Guides the rack of a charging-plug lock, stops it after 6 mm, and carries motor and switch. The 4 mm lock pin lies along y at x = z = 0; z points forward.

- Rack: z ±3, back at x = -3, 9.6 long. Its foot moves from y = 33.2 to 27.2. A lug on its last 2 mm reaches x = -8.6.
- Motor, from behind: face at z = -6.2, shaft at (8.5, 35), 4 mm pilot, M1.6 screws 4.5 either side along y. Pinion 10 across, hub 5.6, from z = -4.2.
- Switch: 8.2 x 6.5 x 2.7 at (-9.2, 30.7, 0), 1.4 screws at (-11.2, 29.2) and (-7.2, 29.2); leads leave toward -x at y = 32.7.
- Socket: bosses at (±21.5, 26), faces z = -4.2, for 2.9 screws; flange at z = 5.45; O-ring seat open at y = 25.5, to be closed.
- Case posts: 12.6 across at (±24, 37.5).
- Rack force 22 N. V-0. 20,000 a year.

Guide, stops and mounts must agree within tenths, so one moulding holds them all. PA6-GF30 V0 is stiff and self-extinguishing.

It is a tray, 33.2 mm wide, with 1.6 mm walls and a 2 mm floor, open toward the socket flange. It passes the posts with about 1 mm on each side. Inside, 15.6 mm less the 9.6 mm rack leaves the 6 mm stroke, and the end walls are the stops.

Two rails carry the rack with 0.15 mm of play. The teeth push it away with 22 x tan 20° = 8 N, so a rib stands 0.1 mm behind its back and ends short of the lug.

The wall nearest the socket covers the O-ring's seat. It has an open slot for the pin, so the tray drops over a pin already in place.

The floor has holes for the motor's pilot and screws, and a raised pad brings the switch level with the lug. A 3.4 mm slot in the side wall lets the switch's leads turn to the back. Two flat ears take the screws.

CAD program (build123d, mm):

```python
"""Lock housing. Guides the rack, stops it both ways, keeps the O-ring in its seat and carries motor and switch."""

import math
from build123d import *

DEPTH = 82
DRAFT = 0.6
FASCIA_T = 2
COVER_T = 2.5
COVER_Z = DEPTH - FASCIA_T
INSIDE_Z = COVER_Z - COVER_T
BOSS_D = 6.2
CLEAR_D = 3.2
ROOT_R = 0.8
BEZEL_H = 18.5
FLAP_T = 3
LIP_GAP = 1.8
FACE_Z = COVER_Z + BEZEL_H
FLANGE_T = 3
GASKET_GAP = 1.35
RIM_Z = FACE_Z - FLAP_T - LIP_GAP
FLANGE_FRONT = INSIDE_Z - GASKET_GAP - RIM_Z
FLANGE_BACK = FLANGE_FRONT - FLANGE_T
LOCK_Z = -26
PIN_D = 4
LOCK_TRAVEL = 6
GUIDE_TOP = 25.5
MODULE = 0.5
TEETH = 18
RACK_X = 4
PINION_Y = 35
PITCH_R = MODULE * TEETH / 2
PINION_AT = (RACK_X + PITCH_R, PINION_Y)
LOCK_WALL, LOCK_FLOOR, LOCK_PLATE, LOCK_W = 1.6, -4.2, 2, 30
RACK_STOP = GUIDE_TOP + 0.1 + LOCK_WALL
RACK_L = 9.6
RACK_T = 6
RACK_FOOT = RACK_STOP + LOCK_TRAVEL
RACK_TOP = RACK_FOOT + RACK_L
LOCK_SCREWS = [(-21.5, 26), (21.5, 26)]
HUB_D = 5.6
MOTOR_HOLES = [(0, -4.5), (0, 4.5)]
SWITCH_AT = (-9.2, 30.7)
SWITCH_HOLES = [(-2, -1.5), (2, -1.5)]
SWITCH_T = 2.7
SWITCH_LEADS = 2
LEAD_SLOT = 3.4
CENTRE = [(0, 0)]
ON_BASE = (Align.CENTER, Align.CENTER, Align.MIN)
ABOVE = (Align.CENTER, Align.MIN)
CUT = Mode.SUBTRACT


def slope(angle):
    return math.tan(math.radians(angle))


def up(z):
    return Plane.XY.offset(z)


def cone(d, z0, z1, places=CENTRE, draft=DRAFT, mode=Mode.ADD):
    """Round bosses or holes, d across at z0 and narrowing toward z1 (widening, if the draft is negative)."""
    length = abs(z1 - z0)
    with Locations(*[Pos(x, y, z0) * Rot(0 if z1 > z0 else 180, 0, 0) for x, y in places]):
        if draft:
            Cone(d / 2, d / 2 - length * slope(draft), length, align=ON_BASE, mode=mode)
        else:
            Cylinder(d / 2, length, align=ON_BASE, mode=mode)


def rod(d, z0, z1, places=CENTRE, mode=Mode.ADD):
    cone(d, z0, z1, places, 0, mode)


def blend_root(part, z, r=ROOT_R):
    """Rounds the inside corners that the last feature has made at height z."""
    fillet(part.edges(Select.LAST).filter_by_position(Axis.Z, z - 0.01, z + 0.01), r)


room, high = RACK_TOP - RACK_STOP, FLANGE_BACK - LOCK_Z - 0.3 - LOCK_FLOOR
with BuildPart() as p:
    with BuildSketch(up(LOCK_FLOOR - LOCK_PLATE)), Locations((0, RACK_STOP + room / 2)):
        RectangleRounded(LOCK_W + 2 * LOCK_WALL, room + 2 * LOCK_WALL, 2.6)
    extrude(amount=high + LOCK_PLATE, taper=DRAFT)
    with BuildSketch(up(LOCK_FLOOR + high)), Locations((0, RACK_STOP + room / 2)):
        RectangleRounded(LOCK_W + 0.2, room + 0.16, 1.1)
    extrude(amount=-high, taper=DRAFT, mode=CUT)
    blend_root(p, LOCK_FLOOR)
    with BuildSketch(up(LOCK_FLOOR)):
        for x, y in LOCK_SCREWS:
            SlotCenterPoint((x * 0.78, y + 1.8), (x, y), BOSS_D + 0.6)
    extrude(amount=-LOCK_PLATE)
    with BuildSketch(Plane.XZ.offset(-GUIDE_TOP)):
        Circle(PIN_D / 2 + 0.15)
        Polygon((-2.15, 0), (2.15, 0), (2.3, high), (-2.3, high), align=None)
    extrude(amount=-LOCK_WALL - 0.3, mode=CUT)
    # Two rails under the rack, rib behind it
    with BuildSketch(up(LOCK_FLOOR)), Locations((0.2, RACK_STOP - 0.1)), GridLocations(RACK_T - 2, 0, 2, 1):
        Rectangle(1.4, room + 0.2, align=ABOVE)
    extrude(amount=-LOCK_FLOOR - RACK_T / 2 - 0.15, taper=DRAFT)
    with BuildSketch(up(LOCK_FLOOR)), Locations((-RACK_T / 2 - 0.85, RACK_STOP - 0.5)):
        Rectangle(1.5, LOCK_TRAVEL + 1.8, align=ABOVE)
    extrude(amount=-LOCK_FLOOR + PIN_D / 2, taper=DRAFT)
    # Pad for the switch
    with BuildSketch(up(LOCK_FLOOR)), Locations((SWITCH_AT[0] - 0.5, SWITCH_AT[1] - 1.6)):
        Rectangle(11.6, 4.6)
    extrude(amount=-LOCK_FLOOR - SWITCH_T / 2, taper=DRAFT)
    # Slot in which the switch's leads turn to the back, clear of the rack and of the case's post
    with BuildSketch(up(LOCK_FLOOR - LOCK_PLATE)), Locations((-LOCK_W / 2 - LOCK_WALL, SWITCH_AT[1] + SWITCH_LEADS)):
        RectangleRounded(2 * LOCK_WALL + 2, LEAD_SLOT, 0.8)
    extrude(amount=high + LOCK_PLATE, taper=-DRAFT, mode=CUT)
    cone(1.2, -SWITCH_T / 2, LOCK_FLOOR - LOCK_PLATE, [(SWITCH_AT[0] + x, SWITCH_AT[1] + y) for x, y in SWITCH_HOLES], mode=CUT)
    rod(4.1, LOCK_FLOOR - LOCK_PLATE, LOCK_FLOOR, [PINION_AT], CUT)
    rod(HUB_D + 0.6, LOCK_FLOOR - 0.5, LOCK_FLOOR, [PINION_AT], CUT)
    rod(1.8, LOCK_FLOOR - LOCK_PLATE, LOCK_FLOOR, [(PINION_AT[0] + x, PINION_Y + y) for x, y in MOTOR_HOLES], CUT)
    rod(CLEAR_D, LOCK_FLOOR - LOCK_PLATE, LOCK_FLOOR, LOCK_SCREWS, CUT)

result = p.part
```
